A pair of gears keeps two pump rotors in step without contact. This one sits on the motor-driven shaft.

- Ratio 1:1 on 100 mm centres, 3,500 rpm, round the clock, splashed with oil.
- Mating gear: 48 teeth, normal module 2, 20° pressure angle, left-hand helix of 16.26°, 20 mm wide. Total backlash 0.12 mm, shared equally.
- The rotors are estimated to touch when 0.46° out of step, still to be tested.
- Worst torque: the motor's peak, 24 N·m.
- Shaft: 30 mm, with a key 8 mm wide standing 3 mm proud.
- Along the shaft, from the bearing's rear face: the mating teeth run from 13 to 33 mm, and an oil thrower disc, 124 mm across, begins at 35 mm. A nut clamps bearing, gear and thrower together.
- Only the bearing's inner ring, 40 mm across, may be touched.
- Required: 1,000 a year.

Timing decides this gear, not strength. Peak torque gives 24 / 0.05 = 480 N at the teeth, and bending of about 480 / (20 x 2 x 0.4) = 30 MPa. The 0.12 mm of backlash is 0.12 / 50 rad = 0.14°, well inside the 0.46° at which the rotors would touch.

The teeth are hobbed in 31CrMoV9 and nitrided. Nitriding needs no quench, so they keep their hobbed form. Bore and hub faces are ground.

A right-hand helix of 16.26° matches the mating gear and brings 48 teeth of module 2 to a 100 mm pitch circle. Neighbouring teeth share the load, which runs quieter at 18 m/s than straight teeth.

The hub, 35 mm long, spaces the thrower from the bearing. Its front tapers from 45 to 40 mm, so it presses on the inner ring only. At the rear it stands 2 mm beyond the teeth and keeps the thrower off them.

The model, in build123d:

```python
"""Drive gear. z is counted from the front face of the teeth, 13 mm behind the bearing's rear face, toward the thrower."""

from cmath import phase, rect
from math import acos, cos, degrees, pi, radians, tan
from build123d import *

PITCH_R = 50
LEAD_IN = 0.5
EXHAUST_L = 52
HOUSING_L = 124
REAR_BEARING = (30, 62, 16, 9.92, 12)
KEYWAY_RISE = 3.3
HUB_Z = EXHAUST_L + HOUSING_L
MODULE = 2
TEETH = 48
PRESSURE_ANGLE = 20
BACKLASH = 0.12
GEAR_W = 20
GEAR_Z = 189
GEAR_NUT_Z = 213
HELIX = degrees(acos(MODULE * TEETH / (2 * PITCH_R)))
GEAR_LEAD = 2 * pi * PITCH_R / tan(radians(HELIX))
HUB_D = 45
HUB_NOSE_D = 40
THROWER_T = 2
X, Y, Z = Vector(1, 0, 0), Vector(0, 1, 0), Vector(0, 0, 1)
CUT = Mode.SUBTRACT
SIDES = (-1, 1)


def section_plane(axis, at):
    """The sketch plane square to an axis: (y, z) for x, (x, z) for y, (x, y) for z."""
    return {"x": Plane.YZ.offset(at), "y": Plane.XZ.offset(-at), "z": Plane.XY.offset(at)}[axis]


def push(sketch, axis, start, end, mode=Mode.ADD):
    """Extrudes a sketch along an axis."""
    way = {"x": X, "y": Y, "z": Z}[axis] * (end - start)
    add([Solid.extrude(section_plane(axis, start).from_local_coords(face), way) for face in sketch.faces()], mode=mode)


def outline(*corners):
    """A sketch through corners (u, v), or (u, v, radius) for rounded ones."""
    with BuildSketch() as sketch:
        Polygon(*[corner[:2] for corner in corners], align=None)
        for u, v, radius in (corner for corner in corners if len(corner) == 3):
            fillet(sketch.vertices().sort_by_distance((u, v, 0))[0], radius)
    return sketch.sketch


def circles(d, *places):
    with BuildSketch() as sketch, Locations(*(places or [(0, 0)])):
        Circle(d / 2)
    return sketch.sketch


def slab(xs, ys, zs, mode=Mode.ADD):
    with Locations((sum(xs) / 2, sum(ys) / 2, sum(zs) / 2)):
        Box(abs(xs[1] - xs[0]), abs(ys[1] - ys[0]), abs(zs[1] - zs[0]), mode=mode)


def turn(*profile, mode=Mode.ADD):
    """Revolves corners (r, z) about z."""
    revolve(Plane.XZ * outline(*profile), Axis.Z, mode=mode)


def steps(*lengths, mode=Mode.ADD):
    """Cylinders on the z axis, each (diameter, from, to)."""
    for d, start, end in lengths:
        push(circles(d), "z", start, end, mode)


def polar(r, angle):
    return rect(r, radians(angle))


def xy(points):
    return [(point.real, point.imag) for point in points]


def spread(start, end, count):
    return [start + (end - start) * k / (count - 1) for k in range(count)]


def lead_in(d, z, way, *places, size=LEAD_IN):
    """The chamfers at the mouths of bores along z; way is the sign of z into the bore."""
    add([Solid.make_cone(d / 2 + size, d / 2 - size, 2 * size, Plane((x, y, z), z_dir=Z * way)) for x, y in places or [(0, 0)]], mode=CUT)


def keyed_bore(d, start, end):
    steps((d, start, end), mode=CUT)
    lead_in(d, start, 1)
    lead_in(d, end, -1)
    slab((-PARALLEL_KEY_B / 2, PARALLEL_KEY_B / 2), (0, d / 2 + KEYWAY_RISE), (start, end), CUT)


def helical_teeth(hand, first):
    """The toothed disc from z = 0; first is the angle of a tooth's middle there."""
    transverse = phase(complex(cos(radians(HELIX)), tan(radians(PRESSURE_ANGLE))))
    base, root, tip = PITCH_R * cos(transverse), PITCH_R - 1.25 * MODULE, PITCH_R + MODULE

    def half_tooth(r):
        roll = acos(base / r)
        return degrees(pi / (2 * TEETH) - BACKLASH / (4 * PITCH_R) + tan(transverse) - transverse - tan(roll) + roll)

    with BuildSketch() as sketch:
        with BuildLine():
            for middle in spread(first, first + 360, TEETH + 1)[:-1]:
                for side in SIDES:
                    Spline(*xy(polar(r, middle + side * half_tooth(r)) for r in spread(root, tip, 6)))
                ThreePointArc(*xy(polar(tip, middle + k * half_tooth(tip)) for k in (-1, 0, 1)))
                ThreePointArc(*xy(polar(root, a) for a in spread(middle + half_tooth(root), middle + 360 / TEETH - half_tooth(root), 3)))
        make_face()
    return Solid.extrude_linear_with_rotation(sketch.face(), (0, 0, 0), (0, 0, GEAR_W), hand * 360 * GEAR_W / GEAR_LEAD)


HUB_START = HUB_Z - GEAR_Z
DRIVE_HUB_END = GEAR_NUT_Z - THROWER_T - GEAR_Z
HUB_NOSE = [(HUB_NOSE_D / 2, HUB_START), (HUB_D / 2, HUB_START + (HUB_D - HUB_NOSE_D) / 2)]  # it bears on the bearing's inner ring only
PARALLEL_KEY_B = 8  # width

with BuildPart() as gear:
    add(helical_teeth(1, 0))
    turn((0, HUB_START), *HUB_NOSE, (HUB_D / 2, DRIVE_HUB_END), (0, DRIVE_HUB_END))
    keyed_bore(REAR_BEARING[0], HUB_START, DRIVE_HUB_END)

result = gear.part
```
